A hinge's steel tab passes through a cabinet frame of 2 mm sheet. The sheet alone would flex there, so this part stiffens it from behind.

What it must suit, from the tab's centre:
- The tab is 8 mm wide and 5 mm high, and stands 5 mm out of the frame's rear face.
- The frame's edge is 12.5 mm to one side. On the other side another sheet may begin at 15.5 mm. There is free height of at least 60 mm up and down.
- The door puts 120 N downward on a pin 13 mm in front of the frame.
- Tab, frame and this part become one permanent joint, painted afterwards.

The cabinets need 1,200 a year.

The door's weight tilts the tab with 120 × 13 = 1,560 N mm. Across the tab's own 5 mm height that is a pair of forces of about 310 N on thin sheet. Spread over an 80 mm tall plate it falls to about 20 N, so height is what helps.

The plate is 18 mm wide, which leaves 5 mm of steel on each side of the tab and stays inside the frame's edge. It is 5 mm thick, so the tab ends flush with its rear face and can be plug welded there.

The slot is 8.1 × 5.1 mm. With so little play it holds the tab square for welding.

I cut it by laser from S235, which welds readily to the frame and tab. It has no bends, and its 2 mm corners leave no sharp points behind the frame.

The model, in OpenSCAD:

```openscad
// Hinge doubler.

$fn = 96;

leaf_t = 5;
tab_w = 8;
eps = 0.01;

// A rectangle with round corners, centred on the origin.
module rounded_rectangle(w, h, r) {
    offset(r) square([w - 2 * r, h - 2 * r], center = true);
}

difference() {
    linear_extrude(leaf_t)
        rounded_rectangle(tab_w + 2 * leaf_t, 80, 2);

    translate([-(tab_w + 0.1) / 2, -(leaf_t + 0.1) / 2, -eps])
        cube([tab_w + 0.1, leaf_t + 0.1, leaf_t + 2 * eps]);
}
```
